Short chain legs of five links join an engine's lifting hooks to a spreader beam. Each link hangs in the next one. The top link hangs in a shackle bow of 8.5 mm round section, the last holds a hook's closed eye of 8 mm section and 14 mm bore. One leg can carry up to 3.94 kN, and is tested above that. The chain has to bend and twist freely, and the five links should add no more than 200 mm of height. Oil and damp are usual. The product takes 20 links, so 200,000 are made a year.

Five links in 200 mm allow 40 mm each; I take 37.5 mm inside length. The wire is 8 mm, which still passes the hook's 14 mm eye with room to swing. The link is 35 mm wide outside, 19 mm inside, so the 8.5 mm bow and the neighbouring links move freely.

The crown works hardest. Half the load on the 13.5 mm centre-line radius, less about a quarter that the straight sides hold back, is 20 N m, or 395 MPa. Mild steel would yield, so the link is boron steel, quenched and tempered.

Bending wire suits the number and lets each link close through its neighbour. The ends meet in the middle of a straight side, away from the crown's bending, and are butt welded. The weld's bead stands only 0.6 mm proud. Plating follows hardening, then baking, as hard steel can crack from the hydrogen of the bath.

CAD program (build123d, mm):

```python
"""Chain link."""

from build123d import *

WIRE, PITCH, LINK_W = 8, 37.5, 35
BEAD_H = 0.6
BEAD_W = 2
wire = WIRE
pitch = PITCH
width = LINK_W

leg_x, middle = (width - wire) / 2, -(pitch + wire) / 2
with BuildPart() as part:
    with Locations((leg_x, 0, middle)):
        Cylinder(wire / 2 + BEAD_H, BEAD_W)
    fillet(part.edges().filter_by(GeomType.CIRCLE), 0.5)
    with BuildSketch(mode=Mode.PRIVATE) as centre_line:
        with Locations((0, middle)):
            SlotOverall(pitch + wire, width - wire, rotation=90)
    with BuildSketch(Plane((leg_x, 0, -leg_x))):
        Circle(wire / 2)
    sweep(path=Plane.XZ * centre_line.wire())

result = part.part
```
